The bowl of a globe drinks cart turns on a steel spindle, and this post holds the spindle up from the shelf. It is in plain sight, among turned legs.

From the top of the shelf:
- At 214 mm a hoop, 18 mm thick, rests on the post.
- The spindle, 11.9 mm across, comes down through the hoop and reaches 53 mm into the post.
- The shelf is 12 mm thick and has a 6.5 mm hole in the middle, countersunk below.
- Weight and a leaning guest press down with 280 N; the guest also tilts the spindle with 36 N m.
- Bottles keep 190 mm from the axis.

Our wood lathe takes 300 mm. We need 1,500 a year.

The tilting moment decides this part, not the weight. Beech, turned with its grain along the axis, is strong in bending and matches the legs; 214 mm fits the lathe in one piece.

The spindle is glued in a 12 mm socket, 55 mm deep. The slimmest place in the turned body, about 23 mm across, lies 155 mm above the shelf, just under the socket. There 36 N m gives 36,000 / 1,210 = 30 MPa, against roughly 100 for beech. At the very top the neck is 18 mm across, the same as the hoop's thickness. Only 3 mm of wood surrounds the spindle there, so the steel has to carry the bending at that height.

The foot is 49 mm across, for a broad stand on the shelf. A 6 × 50 screw from below enters a 4.2 mm pilot hole, 40 mm deep. If the hoop gives no help, that screw sees 36 / 0.0245 = 1.5 kN in end grain, which must be tested.

CAD program (FreeCAD, mm):

```python
"""Centre post."""

import math

import FreeCAD as App
import Part
from FreeCAD import Vector

RING_T = 18
SHELF_T = 12
SHANK_L = 300  # the lathe's length: each leg is two turnings, joined in its deepest quirk
BALUSTER_L = 197
FOOT_L = 66
MERIDIAN_RO = 292
SEAT = 0.2  # depth of the flats at the poles
BORE = 12
POST_SOCKET = 55
CASTOR_H = 49
POST_SCREW = (6, 50)
POST = [(0, 24.5), (19, 18.5, 22), (22.5, 19, 3), (30, 16, -6), (37.5, 16, 5), (44.5, 16.5, -5), (50.5, 18, 5.5), (80, 21.5, 29),
        (101, 13.5), (119, 14), (123, 14.5, 3.2), (142, 19.5, 27), (163, 14, -14.5), (169.5, 20, 0), (186, 15.5, 16), (206, 12.5, 12.2),
        (211, 9, -7)]
SHELF_Z = CASTOR_H + FOOT_L
LEG_Z = SHELF_Z + SHELF_T
RING_Z = LEG_Z + SHANK_L + BALUSTER_L
EQUATOR = RING_Z + RING_T / 2
SEAT_OUT = MERIDIAN_RO - SEAT
POST_L = EQUATOR - SEAT_OUT - LEG_Z
POST_PILOT = POST_SCREW[1] - SHELF_T + 2


def turned(rows):
    """The solid of a turned outline, about z."""
    z0, r0 = rows[0][:2]
    first = start = Vector(r0, 0, z0)
    edges = []
    for z, r, *radius in rows[1:]:
        end = Vector(r, 0, z)
        length = (end - start).Length
        along = (end - start) * (1 / length)
        if not radius:
            # an arc tangent to the edge before it
            tangent = edges[-1].tangentAt(edges[-1].LastParameter)
            middle = start + (tangent + along) * (length / (2 * (1 + tangent.dot(along))))
            edge = Part.Arc(start, middle, end).toShape()
        elif radius[0]:
            # a positive radius swells outwards, a negative one is a hollow
            sagitta = radius[0] - math.copysign(math.sqrt(radius[0] ** 2 - (length / 2) ** 2), radius[0])
            middle = (start + end) * 0.5 + Vector(along.z, 0, -along.x) * sagitta
            edge = Part.Arc(start, middle, end).toShape()
        else:
            edge = Part.LineSegment(start, end).toShape()
        edges.append(edge)
        start = end
    edges += Part.makePolygon([start, Vector(0, 0, start.z), Vector(0, 0, z0), first]).Edges
    return Part.Face(Part.Wire(edges)).revolve(Vector(0, 0, 0), Vector(0, 0, 1), 360)


def drill(d, depth):
    """A blind hole, up from the origin, that ends in the drill's point."""
    profile = Part.makePolygon([
        Vector(0, 0, 0),
        Vector(d / 2, 0, 0),
        Vector(d / 2, 0, depth),
        Vector(0, 0, depth + 0.3 * d),
        Vector(0, 0, 0),
    ])
    return Part.Face(profile).revolve(Vector(0, 0, 0), Vector(0, 0, 1), 360)


def pilot(screw):
    return round(0.7 * screw[0], 1)


NECKED = POST + [(POST_L, POST[-1][1], 0)]

socket = drill(BORE, POST_SOCKET).rotated(Vector(0, 0, 0), Vector(1, 0, 0), 180).translated(Vector(0, 0, POST_L))

result = turned(NECKED).cut(drill(pilot(POST_SCREW), POST_PILOT)).cut(socket)
Part.show(result)
```
